A robot's door runs outside its cabin, while its guides are hidden inside. An arm on each side has to connect them through a narrow slit that the guest can see into. 4,000 arms a year, left and right together.

Datum: on the guide block's outer face, midway between its two M4 threads; x outward, y forward, z up.

- Guide block: flat face 50 high, from y = −22.6 to 14, with M4 threads at y = 0, z = ±19.
- Slit: from x = −1.5 to 5.5, at y = 125 to 127; it runs the full travel. Just behind it, a stiffening bar on the cabin's side panel comes in to x = 4.5, from y = 96.5 to 121.5.
- Door: screw bosses for 2.9 mm screws, their ends at y = 135, x = 5.8, z = 0 and ±80. The screws go in from behind.
- A cable clip with an M3 screw sits at y = 80, z = 68 on one side of the robot.
- Loads: 60 N along z at the door, at worst on one arm; a sideways knock of 30 N on each. It must not touch the slit.

The slit leaves 7 mm, so the arm is a thin blade that gets its stiffness from height. I use an angle extrusion in 6063, 2.5 thick, sawn 180 long.

Sideways, the free length is 121 mm. Held over its full height, the tip would move 30 × 121³ / (3 × 69,000 × 234) = 1.1 mm at 30 N, and the slit leaves 1.5 on the nearer side. The guide block holds only 50 of the 180 mm, which adds to that, while the door keeps the tip from turning, which takes from it. So the gap is to be tested.

Along z, 60 N at 135 mm makes 8.1 N m. The two M4 screws, 38 apart, take it with 213 N each, or 21 MPa on the holes' edges.

A flange 8.7 wide turns outward behind the door's bosses, with three 3.2 mm holes. The hole pattern is the same upward and downward, clip threads included, so the blade turned over serves the other side. It is anodised black to disappear in the slit.

The model, in build123d:

```python
"""Upper blade. The origin is the brief's datum, but y runs backward here: the door's end is at y = -135."""

from build123d import *

SIDES = (-1, 1)
DOOR_TRAVEL = 272  # clears either bay, and leaves 26 between the lower door's lip and the upper door, a finger gap to ISO 13854
BELT_OFFSET = 35
BLADE_T = 2.5
BLOCK_SCREW_Z = 19
DOORS = {
    "lower": dict(way=1, rail_y=-114, z=350, blade_x=186, blade_h=120, screw_x=181, flange_y=-177, motor_side=-1),
    "upper": dict(way=-1, rail_y=-30, z=690, blade_x=197.5, blade_h=180, screw_x=203.3, flange_y=-165, motor_side=1),
}
BLADE_CLIP_Y = -110
BLADE_CLIP_DROP = 22
TOP = (Align.CENTER, Align.CENTER, Align.MAX)
CLEAR = {3: 3.4, 4: 4.5, 5: 5.5, 6: 6.6, 8: 9}  # ISO 273 medium


def inward(y):
    """The plane at y that looks toward +y; its x runs toward -x, and its y up."""
    return Plane((0, y, 0), x_dir=(-1, 0, 0), z_dir=(0, 1, 0))


def outline(points, radius=0):
    turn = sum(a[0] * b[1] - a[1] * b[0] for a, b in zip(points, points[1:] + points[:1]))
    with BuildSketch() as sketch:
        Polygon(*(points if turn > 0 else points[::-1]), align=None)
        if radius:
            fillet(sketch.vertices(), radius)
    return sketch.sketch


def holes(plane, points, d, depth):
    """Holes that go down from the plane."""
    with Locations(*[plane.location * Pos(*p) for p in points]):
        Cylinder(d / 2, depth, align=TOP, mode=Mode.SUBTRACT)


def blade_screw_zs(door):
    return [k * (DOORS[door]["blade_h"] / 2 - 10) for k in (-1, 0, 1)]


for door_sizes in DOORS.values():
    door_sizes["belt_y"] = door_sizes["rail_y"] + BELT_OFFSET
    door_sizes["clip_z"] = door_sizes["z"] + door_sizes["blade_h"] / 2 - BLADE_CLIP_DROP
    door_sizes["rail_z"] = door_sizes["z"] + door_sizes["way"] * DOOR_TRAVEL / 2


def blade_section(door):
    """From the block through the slit to a flange on the door's bosses; the origin is on the block's face."""
    d = DOORS[door]
    front, screw = d["flange_y"] - d["rail_y"], d["screw_x"] - d["blade_x"]
    heel, crook, tip = (0, BLADE_T, screw + 2.9) if screw > 0 else (BLADE_T, 0, screw - 5)
    return outline([(heel, 14), (heel, front), (tip, front), (tip, front + BLADE_T), (crook, front + BLADE_T), (crook, 14)], 0.4)


def blade_clip_screws(door):
    """One near each edge, as the left blade is the right one turned over."""
    d = DOORS[door]
    return [(BLADE_CLIP_Y - d["rail_y"], s * (d["clip_z"] - d["z"])) for s in SIDES]


door = "upper"

d = DOORS[door]
with BuildPart() as part:
    extrude(blade_section(door), amount=d["blade_h"] / 2, both=True)
    holes(Plane.YZ.offset(BLADE_T), [(0, s * BLOCK_SCREW_Z) for s in SIDES], CLEAR[4], BLADE_T)
    holes(Plane.YZ.offset(BLADE_T), blade_clip_screws(door), 3, BLADE_T)
    holes(inward(d["flange_y"] - d["rail_y"] + BLADE_T), [(d["blade_x"] - d["screw_x"], z) for z in blade_screw_zs(door)], 3.2, BLADE_T)

result = part.part
```
